- A hand-drawn bolt that locks a luggage case to a scooter, and also keeps an open footrest from folding. One design serves both.
- 80 a year, four per scooter.
- Datum: the nose tip, with the bolt shot out at the case, or drawn back at the footrest.
- It slides in an 8.1 mm blind bore whose floor is 42 mm behind the tip. A 7 mm coil spring needs 20 mm of that length and pushes with about 7 N.
- An M4 stud, 12 mm behind the tip, runs in a 4.4 mm slot and is the finger pull. At the case's rear bolt, the slot has a side notch at its drawn-back end; tipped into it, the stud holds the bolt back.
- At the case, the nose stands 6 mm out and enters an 8.4 mm hole. The case comes down on it from the stud's side. At the footrest, it drops 4 mm into an 8.3 mm notch.
- Worst load: 510 N across the nose, pressing on the side opposite the stud, when the scooter is lifted by its case.
- Wet and dirty surroundings.

The bore and hole settle an 8 mm round bolt, which leaves 0.1 mm of play for sliding. I make it 22 mm long, so that the spring keeps its 20 mm. With all 510 N at the tip, 6 mm from the bore's mouth, bending is 3.1 N m, or about 61 MPa on the full section. At the stud's hole, 6 mm further in, 1.9 N m remains and gives about 130 MPa. S355 carries that and turns from bar.

A 45° bevel, 5.5 mm long, is milled on the stud's side of the nose to lead the descending case. The opposite side stays straight, so lifting cannot wedge the bolt back. The M4 thread goes right through, 12 mm behind the tip. In the straight run of its slot the stud keeps the bolt from turning, so the bevel faces the case whenever the nose is out. Only the rear bolt can tip, when fully drawn back, into its side notch. Both ends have 0.4 mm chamfers. Black-passivated zinc protects the surface.

CAD program (CadQuery, mm):

```python
"""Spring bolt."""

import cadquery as cq

BOLT_D = 8
BOLT_LENGTH = 22
BOLT_BEVEL = 5.5
BOLT_STUD = 12


def make_bolt():
    """Its nose lies on z = 0. The stud and the bevel are on the +x side."""
    r = BOLT_D / 2
    bolt = (
        cq.Workplane("XZ")
        .polyline([(0, -BOLT_LENGTH), (r - 0.4, -BOLT_LENGTH), (r, 0.4 - BOLT_LENGTH), (r, -0.4), (r - 0.4, 0), (0, 0)])
        .close()
        .revolve(360, (0, 0, 0), (0, 1, 0))
    )
    bevel = (
        cq.Workplane("XZ")
        .polyline([(r - BOLT_BEVEL - 1, 1), (r + 1, -BOLT_BEVEL - 1), (r + 1, 1)])
        .close()
        .extrude(10, both=True)
    )
    stud_hole = cq.Workplane("YZ", origin=(-10, 0, -BOLT_STUD)).circle(4 / 2).extrude(20)
    return bolt.cut(bevel).cut(stud_hole)


result = make_bolt()
```
